A drone's 30 L spray tank is filled through a 123 mm neck, and this part closes it by hand, often in wet gloves. The neck has a square external thread of 6 mm pitch, its ridge 2.2 mm wide and 1.8 high, from 1 to 13 mm below the rim; 16 mm below the rim the neck widens. The tank's shrinkage in moulding can shift a size of 116 mm by 1.7 mm, and the neck's diameter by about 1.8 mm. A sponge ring, 127 mm outside and 3 mm thick, seals on the rim pressed to 2 mm, and must stay with the part when it comes off. Spray leaves at 4.4 L/min, and the pressure across the wall may not pass 0.04 bar. Pesticides wet it inside and out. 300 a year.

PP stands up to pesticides and moulds cheaply. At 300 a year an unscrewing core isn't worth its price, so the cap is moulded with a plain bore and the thread is chased on a lathe. Its groove is 3 mm wide for the 2.2 mm ridge, and the diameters have 0.8 mm of play. That is too little for the neck as moulded: one that comes out 1.8 mm large is 1 mm too big for the cap. Another 1 mm of play would leave a neck that comes out 1.8 mm small no hold on the thread, so the tank's designer is asked to hold the neck between 122 and 123 mm outside, by a fixture as it cools, and to have each one checked over its ridge with ring gauges: one of 126.6 mm must pass, one of 125.6 mm must not. The cap is cut for the largest of these necks. That keeps at least the 0.8 mm of play, and leaves the smallest neck about 0.8 mm of hold on each side. The cap isn't to be made before the necks are held so: until then a large one won't take it.

The skirt is 15 mm deep and ends 13 mm below the rim, clear of the neck's shoulder. Above the thread a turned relief, 127.6 mm across, lets the sponge ring snap in and stay.

Air must replace the spray. At 4.4 L/min a 1.5 mm vent drops about 0.03 bar, within the limit. It sits in a raised centre boss, cored below to keep the wall even. The top is 2.5 mm thick. The skirt is moulded about 4.1 mm thick, which leaves 2.3 to 2.5 mm behind the thread and about 2.2 mm behind the relief. Six low ribs stiffen the top, and 36 ribs round the skirt give gloves a grip.

CAD program (FreeCAD, mm):

```python
"""Filler cap."""

import math
import FreeCAD as App
import Part
from FreeCAD import Vector

UP = Vector(0, 0, 1)
THREAD_CHAMFER = 2  # each end of a square thread is chamfered to its root, so that it doesn't run out in a fin
FILLER_D = 123  # the largest neck; the tank's is to be held between 122 and 123
NECK_PITCH = 6
NECK_RIDGE = (2.2, 1.8)
CAP_GROOVE = 3
CAP_PLAY = 0.8
CAP_WALL = 2.5
CAP_SKIRT = 15
CAP_RELIEF = (-5, -0.5)


def tan(angle):
    return math.tan(math.radians(angle))


def drafted_peg(z, d, length, draft=1):
    """A round boss or core pin, d across at its root."""
    return Part.makeCone(d / 2, d / 2 - length * tan(draft), length, Vector(0, 0, z), UP)


def rounded_rectangle(at, length, width, radius):
    """A closed wire, level and centred on at."""
    a, b = length / 2 - radius, width / 2 - radius
    corners = [at + Vector(x, y, 0) for x, y in ((a, b), (-a, b), (-a, -b), (a, -b))]
    edges = []
    for i, corner in enumerate(corners):
        angles = [math.radians(90 * i + turn) for turn in (0, 45, 90)]
        spokes = [Vector(radius * math.cos(t), radius * math.sin(t), 0) for t in angles]
        edges.append(Part.Arc(*[corner + spoke for spoke in spokes]).toShape())
        edges.append(Part.LineSegment(corner + spokes[2], corners[(i + 1) % 4] + spokes[2]).toShape())
    return Part.Wire(edges)


def drafted_ribs(count, at, length, width, radius, height, draft):
    """Ribs spaced evenly about the z axis, the first of them centred on at."""
    inset = height * tan(draft)
    foot = rounded_rectangle(at, length, width, radius)
    top = rounded_rectangle(at + Vector(0, 0, height), length - 2 * inset, width - 2 * inset, radius - inset)
    rib = Part.makeLoft([foot, top], True, True)
    return [rib.rotated(Vector(0, 0, 0), UP, k * 360 / count) for k in range(count)]


def helical_groove(d0, d1, width, pitch, first, turns):
    """Turns of a right-hand square groove about the z axis; its middle crosses +x at height first."""
    section = Part.makePolygon([
        Vector(d0 / 2, 0, -width / 2),
        Vector(d1 / 2, 0, -width / 2),
        Vector(d1 / 2, 0, width / 2),
        Vector(d0 / 2, 0, width / 2),
        Vector(d0 / 2, 0, -width / 2),
    ])
    helix = Part.Wire(Part.makeHelix(pitch, pitch, (d0 + d1) / 4).Edges)
    turn = helix.makePipeShell([section], True, True)
    return [turn.translated(Vector(0, 0, first + k * pitch)) for k in range(turns)]


CAP_START = -16.6  # where the middle of a cap's groove crosses +x


def cap_thread(d):
    """The diameters at crest and root in the cap for a neck of diameter d."""
    return d + CAP_PLAY, d + 2 * NECK_RIDGE[1] + CAP_PLAY


def screw_cap(d, ribs, rib_h):
    """A ribbed cap for a neck of diameter d; z = 0 is the face that bears on its gasket."""
    crest, root = cap_thread(d)
    cap = drafted_peg(-CAP_SKIRT, root + 2 * CAP_WALL, CAP_SKIRT + CAP_WALL)
    rib_at = Vector(root / 2 + CAP_WALL + rib_h / 2 - 0.8, 0, -CAP_SKIRT)
    cap = cap.multiFuse(drafted_ribs(ribs, rib_at, rib_h + 2, 2.6, 1, CAP_SKIRT + CAP_WALL - 1, 1)).removeSplitter()
    cap = cap.cut(drafted_peg(-CAP_SKIRT, crest + 2 * CAP_SKIRT * tan(0.55), CAP_SKIRT, 0.55))
    cap = cap.cut(drafted_peg(-CAP_SKIRT, root + 0.2, THREAD_CHAMFER + 0.2, 45))

    low, high = CAP_RELIEF
    relief_r = root / 2 + 0.1
    relief = Part.makeCylinder(relief_r, high - low, Vector(0, 0, low))
    relief = relief.fuse(Part.makeCone(relief_r - THREAD_CHAMFER, relief_r, THREAD_CHAMFER, Vector(0, 0, low - THREAD_CHAMFER)))
    cap = cap.cut(relief)

    below = Part.makeBox(2 * d, 2 * d, 50, Vector(-d, -d, high - 1 - 50))
    for turn in helical_groove(crest - 1, root, CAP_GROOVE, NECK_PITCH, CAP_START, 3):
        cap = cap.cut(turn.common(below))
    return cap


part = screw_cap(FILLER_D, 36, 4)
top_ribs = drafted_ribs(6, Vector(FILLER_D / 4 + 4, 0, CAP_WALL), FILLER_D / 2 - 16, 2, 0.8, 1.5, 3)
part = part.multiFuse(top_ribs + [drafted_peg(CAP_WALL, 18, 3, 5)])
part = part.cut(drafted_peg(0, 13, 3, 5))
part = part.cut(Part.makeCylinder(1.5 / 2, 10))  # vent

result = part
Part.show(result)
```
